A pneumatic valve terminal of 1.6 kg rides on a robot's elbow housing and is shaken at up to 3 g, about 50 N. It needs a floor under its whole base, which runs from 4 to 180 mm inward of the housing's side face, while the housing's flat roof ends at about 138 mm. Lengthways, from the first row of roof threads, the base runs from -42 to +66 mm. The roof has four M5 threads, in rows 0 and 52 mm lengthways and 56 and 126 mm inward, and the terminal's own long screws use them. Two M8 threads in the side face lie 17 mm below the roof, at -26 and +46 mm lengthways. Production is 3,000 a year, in coolant mist.

The terminal overhangs the roof by 42 mm, so the floor must be stiff enough to stand out alone. In 3 mm sheet, even the full 50 N at the far edge gives 50 × 42/(134 × 3²/6) = 10 MPa. DC01 is cut by laser, bent once and powder-coated black.

The plate lies on the roof with four 6 mm holes, so the terminal's screws clamp valves and floor together. One flange, 106 mm wide, turns down over the side face and takes the two M8 screws. They hold the floor when the valves are off. Their holes are 9.5 mm, which lets the plate settle on the roof before they are tightened.

The plate is wider than the flange at one end. There its edge steps back 5 mm from the bend, so the sheet folds without tearing. The far corner is cut off at a slant.

The model, in build123d:

```python
"""Valve bracket. x runs lengthways, with the first row of roof threads at x = -8; y runs inward, with the housing's side face at y = -80.
The plate is drawn with its underside, which lies on the roof, at z = 0; ROOF_Z and the heights of the screws count from a level 118 mm below the roof."""

import math
from collections import namedtuple
from build123d import *

X, Y, Z = Vector(1, 0, 0), Vector(0, 1, 0), Vector(0, 0, 1)
Seat = namedtuple("Seat", "name at way d height cored fit sealed", defaults=[0, False, False])  # sealed: an O-ring slides into it
Spigot = namedtuple("Spigot", "name at way d height width")  # a ring of this width is cleared round it
DRILL_POINT = 140
Holes = namedtuple("Holes", "name points way d depth kind spot sink point", defaults=["drill", None, 0, DRILL_POINT])
Panel = namedtuple("Panel", "corners holes flanges windows", defaults=[(), (), ()])
Flange = namedtuple("Flange", "at heading width angle panel")
Sheet = namedtuple("Sheet", "thickness radius panel")
FINE = {14: 1.5, 15: 1, 25: 1.5, 36: 1.5}
PITCH = {3: 0.5, 4: 0.7, 5: 0.8, 6: 1, 8: 1.25, 10: 1.5, 12: 1.75, 16: 2, **FINE}
LEAD_IN, O_RING_LEAD_IN = (0.5, 0.5), (1.5 * math.tan(math.radians(30)), 1.5)  # width and depth of a seat's chamfer


def across(way):
    """The two directions in a face that looks along way."""
    return (Y, Z) if abs(way.X) > 0.5 else (X, Z) if abs(way.Y) > 0.5 else (X, Y)


def box_corners(u0, u1, v0, v1, r=0):
    return [(u0, v0, r), (u1, v0, r), (u1, v1, r), (u0, v1, r)]


ELBOW_FACE = -80
ROOF_Z = 118
VALVE_BRACKET_SCREWS = [Vector(u, ELBOW_FACE, 101) for u in (-34, 38)]
VALVE_SCREWS = [Vector(u, v, ROOF_Z) for u in (-8, 44) for v in (-24, 46)]
VALVE_BRACKET = Sheet(3, 3, Panel([(-52, ELBOW_FACE + 3, 0), (54, ELBOW_FACE + 3, 0), (54, ELBOW_FACE + 8, 0), (82, ELBOW_FACE + 8, 5), (82, 76, 5),
    (60, 100, 5), (-52, 100, 5)],
                                  [(p.X, p.Y, 6) for p in VALVE_SCREWS], [
    Flange((1, ELBOW_FACE + 3), 270, 106, -90, Panel([(-53, 0, 0), (53, 0, 0), (53, 27, 6), (-53, 27, 6)],
        [(1 - p.X, ROOF_Z - 3 - p.Z, 9.5) for p in VALVE_BRACKET_SCREWS]))]))


def at(point, way=Z, side=None):
    """The place of a piece whose own z points along way, and whose own x along side."""
    return Plane(Vector(point), side or across(way)[0], way).location


def corner_arcs(corners):
    """For each corner (u, v, radius) of an outline: where its arc starts, its middle and its end."""
    points, arcs = [Vector(c[0], c[1]) for c in corners], []
    for k, (p, corner) in enumerate(zip(points, corners)):
        back, on = (points[k - 1] - p).normalized(), (points[(k + 1) % len(points)] - p).normalized()
        half, r = math.radians(back.get_angle(on)) / 2, corner[2]
        arcs.append((p + back * r / math.tan(half), p + (back + on).normalized() * (r / math.sin(half) - r),
            p + on * r / math.tan(half)) if r else (p, None, p))
    return arcs


def outline(corners, way=Z, level=0):
    """A closed outline with round corners, square to way at that level."""
    u, v = across(way)
    arcs = [[p if p is None else u * p.X + v * p.Y + way * level for p in arc] for arc in corner_arcs(corners)]
    edges = []
    for (start, middle, end), following in zip(arcs, arcs[1:] + arcs[:1]):
        edges += [] if middle is None else [Edge.make_three_point_arc(start, middle, end)]
        edges.append(Edge.make_line(end, following[0]))
    return Wire(edges)


def prism(way, corners, start, end):
    return Solid.extrude(Face(outline(corners, way, start)), way * (end - start))


def spun(corners, centre=(0, 0, 0), way=Z):
    """A body of revolution from (radius, level, corner radius) points."""
    section = at(centre, way) * Rot(0, 0, 17) * Face(outline([(*c, 0)[:3] for c in corners], Y))
    return Solid.revolve(section, 360, Axis(Vector(centre), way))


def drilled_size(holes):
    """Diameter and full depth of the drill that goes before a tap or a reamer."""
    if holes.kind == "tap":
        return round(holes.d - PITCH[holes.d] + 0.01, 1), holes.depth + 4 * PITCH[holes.d]
    return (holes.d - 0.2, holes.depth + 2) if holes.kind == "ream" else (holes.d, holes.depth + 0.5)


def finished_depth(holes):
    return holes.depth + (2 * PITCH[holes.d] if holes.kind == "tap" else 1.4)


def removed(cut):
    """The metal that a machined feature takes away."""
    if isinstance(cut, Seat):
        r, (wide, deep) = cut.d / 2, O_RING_LEAD_IN if cut.sealed else LEAD_IN
        mouth = [(r, cut.height - deep), (r + wide, cut.height)] if cut.fit else [(r, cut.height)]
        return [spun([(0, 0), (r, 0), *mouth, (0, cut.height)], cut.at, cut.way)]
    if isinstance(cut, Spigot):
        return [spun(box_corners(cut.d / 2, cut.d / 2 + cut.width, 0, cut.height + 0.5), cut.at, cut.way)]
    if isinstance(cut, Holes):
        (d, depth), r = drilled_size(cut), cut.d / 2
        wall = [(0, -depth - d / 2 / math.tan(math.radians(cut.point / 2))), (d / 2, -depth)]
        wall += [(d / 2, -finished_depth(cut)), (r, -finished_depth(cut))] if d < cut.d else []
        wall += [(r, r - cut.sink / 2), (cut.sink / 2, 0)] if cut.sink else [(r, 0)]
        top = [(cut.spot[0] / 2, 0), (cut.spot[0] / 2, cut.spot[1]), (0, cut.spot[1])] if cut.spot else [(0, 0)]
        return [spun((wall if cut.depth else [(0, 0)]) + top, p, cut.way) for p in cut.points]
    (w, h), corner = cut.size, getattr(cut, "corner", 0)
    return [at(cut.at, cut.way) * prism(Z, box_corners(-w / 2, w / 2, -h / 2, h / 2, corner), 0, cut.height + 0.5)]


def machined(blank, cuts):
    with BuildPart() as piece:
        add(blank)
        for cut in cuts:
            add(removed(cut), mode=Mode.SUBTRACT)
    return piece.part


sheet = VALVE_BRACKET
cuts = ()

with BuildPart() as piece:
    panels = [(Location(), sheet.panel)]
    for place, panel in panels:
        openings = [Pos(u, v) * Wire.make_circle(d / 2) for u, v, d in panel.holes] + [outline(w) for w in panel.windows]
        extrude(place * Face(outline(panel.corners), openings), sheet.thickness, dir=Plane(place).z_dir)
        for flange in panel.flanges:
            root = place * Pos(*flange.at) * Rot(0, 0, flange.heading - 90)
            pivot = Pos(0, 0, sheet.thickness + sheet.radius if flange.angle > 0 else -sheet.radius)
            edge = root * Face(outline(box_corners(-flange.width / 2, flange.width / 2, 0, sheet.thickness), Y))
            revolve(edge, Axis((root * pivot).position, Plane(root).x_dir * flange.angle), abs(flange.angle))
            panels.append((root * pivot * Rot(flange.angle, 0, 0) * pivot.inverse(), flange.panel))

result = machined(piece.part, cuts)
```
